Each of the 24 tilting pots in a tool magazine is steered by one roller, which makes 1,200 a year. The roller is gripped on the middle of a 13.04 mm sleeve that turns on a pin; when the disc turns, it slides endwise at about 0.4 m/s along a dry UHMW-PE track with a groove of 16.5 mm radius and 1.5 mm joints, pressed by about 250 N (an estimate), and then enters the 31 mm slot of a steel fork, with 0.5 mm of play on each side. The fork tilts the pot by 90°, pushes with up to 830 N and clamps the roller on a steel stop 16 mm wide, whose face lies 35 mm from the level of the pot's hinge; the roller's axis must then stand 50 mm from that level and 50 mm to the side of the hinge.

Slot and stop both ask for a diameter of 30 mm. The diameter also sets the tilted pot's angle: 0.1 mm off the radius turns the pot by 0.1 / 50 rad, or 0.11°. The roller must therefore keep its size, and the plastic track should take the wear. I turn it from phosphor bronze, which slides on the dry plastic and also bears on the steel of fork and stop.

Tread and bore are cut in one chucking, so the radius is the same all round. The 13 mm bore grips the sleeve with 0.04 mm of interference, and 8.5 mm of bronze round it carries that easily.

The roller is 14 mm wide and so lies wholly on the 16 mm stop. Because it travels end first, a square edge would catch at the track's joints and at the fork. Both rims have a 2 mm chamfer, which leaves 10 mm of straight tread.

CAD program (build123d, mm):

```python
"""Roller."""

from build123d import *

ROLLER_D = 30
ROLLER_W = 14
SLEEVE_D = 13
CUT = Mode.SUBTRACT
UP = (Align.CENTER, Align.CENTER, Align.MIN)


def both(size):
    return -size / 2, size / 2


def barrel(d, z, at=(0, 0), mode=Mode.ADD):
    """A cylinder along z between two heights."""
    with Locations((*at, min(z))):
        Cylinder(d / 2, abs(z[1] - z[0]), align=UP, mode=mode)


with BuildPart() as roller:
    barrel(ROLLER_D, both(ROLLER_W))
    chamfer(roller.edges().filter_by(GeomType.CIRCLE), 2)
    barrel(SLEEVE_D, both(ROLLER_W), mode=CUT)

result = roller.part
```
